Two tongues latch a crossbeam into the cubicle while a screw drives the breaker's truck away from it. Drawing a tongue in mid-travel would let the beam loose. We need a part that allows it only while the truck stands against the beam.

Datum: the screw's axis and the beam's inner face. At the start the truck's front wall is 26 mm behind that face; then it leaves.

- Tongue tails: up to 10 mm high, 5 mm thick, 10 mm behind the face, ends 84 mm out on each side. To unlatch, each moves 15 mm inward.
- Beam: 3 mm thick, with two slots 3.8 x 14.4 mm, 81.5 mm out.
- Racking screw, 20 mm, and on the truck's wall two screw heads, 10 mm across, 22 mm out.
- A coil spring round the screw, 32 mm outside, pushes your part toward the truck with 58 N at the start.

Dusty indoor rooms, 1,500 a year.

The truck itself can work this lock: while it stands at the beam it holds a sprung stirrup forward, and when it leaves, the stirrup follows by 6 mm and stops.

I fold the stirrup from 3 mm S235 as a U, 166 mm wide. Its legs stand 1 mm inside the ends of the tongues' tails. Each leg has a window of 10.8 x 5.8 mm, which lies in front of the tail only when the truck is home. After 6 mm the window has passed the 5 mm tail completely, and the tail meets solid sheet.

The legs are 28 mm high round the windows and narrow to 14 mm where they run in the beam's slots. Cross pins of 3 mm in their tips meet the beam's front and limit the stroke.

The web lies flat on the truck's wall, so it has a 22 mm hole for the racking screw and two of 12 mm for the screw heads. The spring seats on the web. Zinc plating protects it.

CAD program (FreeCAD, mm):

```python
"""Tongue lock. A stirrup. The truck holds it forward at the start, and only then do its windows let the tongues' tails pass.

Drawn at the start. The screw's axis lies along y at x = 0, z = 26; the beam's inner face is at y = 311, and the truck leaves toward -y.
"""

import FreeCAD as App
import Part
from FreeCAD import Vector

SIDES = (1, -1)
CAP_HEAD = {3: (5.5, 2.5), 4: (7, 3), 6: (10, 5), 8: (13, 6), 10: (16, 8), 12: (18, 10), 16: (24, 14)}  # diameter, key
THROUGH = 800
PAN_T = 3
PAN_FRONT_Y = 285
BEAM_Y = (286, 314)
RACK_Z = 26
WEB_Y = BEAM_Y[1] - PAN_T
SCREW_D = 20
RACK_NUT_BOLTS = [(s * 22, RACK_Z) for s in SIDES]
SLIDE_PLAY = 0.4
TONGUE_Y = 301
TONGUE_T = 5
TONGUE_TAIL_X = 84
TONGUE_TAIL_H = 10
CATCH_PLAY = 0.5
STIRRUP_H, STIRRUP_TAB, STIRRUP_STROKE, STIRRUP_PIN = 28, (14, 16), 6, (3, 12)  # tab: high, long
STIRRUP_X, STIRRUP_PIN_Y = TONGUE_TAIL_X - 2 * CATCH_PLAY, BEAM_Y[1] + STIRRUP_STROKE + STIRRUP_PIN[0] / 2


def hole(point, direction, diameter):
    """A cylinder right through, along a direction."""
    return Part.makeCylinder(diameter / 2, 2 * THROUGH, point - direction * THROUGH, direction)


def block(xs, ys, zs):
    low = Vector(min(xs), min(ys), min(zs))
    return Part.makeBox(*(abs(b - a) for a, b in (xs, ys, zs)), low)


def about(middle, width):
    return middle - width / 2, middle + width / 2


def rounded_block(x, y, radius):
    """A block from y to the stirrup's end, with its two upright edges at y, toward the truck, rounded."""
    body = block((-x, x), (y, end), about(RACK_Z, STIRRUP_H))
    edges = [e for e in body.Edges
             if abs(e.CenterOfMass.y - y) < 0.001 and abs(abs(e.CenterOfMass.x) - x) < 0.001]
    return body.makeFillet(radius, edges)


end = WEB_Y + STIRRUP_TAB[1]

# the bent sheet; its inside radius is one thickness
stirrup = rounded_block(STIRRUP_X, PAN_FRONT_Y, 2 * PAN_T).cut(
    rounded_block(STIRRUP_X - PAN_T, PAN_FRONT_Y + PAN_T, PAN_T))

cuts = [block((-STIRRUP_X, STIRRUP_X), (WEB_Y, end), (RACK_Z + s * STIRRUP_TAB[0] / 2, RACK_Z + s * STIRRUP_H))
        for s in SIDES]
cuts.append(block((-STIRRUP_X, STIRRUP_X), about(TONGUE_Y, TONGUE_T + 2 * SLIDE_PLAY),
                  about(RACK_Z, TONGUE_TAIL_H + 2 * SLIDE_PLAY)))
cuts.append(hole(Vector(0, 0, RACK_Z), Vector(0, 1, 0), SCREW_D + 2))
for x, z in RACK_NUT_BOLTS:
    cuts.append(hole(Vector(x, 0, z), Vector(0, 1, 0), CAP_HEAD[6][0] + 2))
cuts.append(hole(Vector(0, STIRRUP_PIN_Y, RACK_Z), Vector(1, 0, 0), STIRRUP_PIN[0]))

for tool in cuts:
    stirrup = stirrup.cut(tool)

result = stirrup.removeSplitter()
Part.show(result)
```
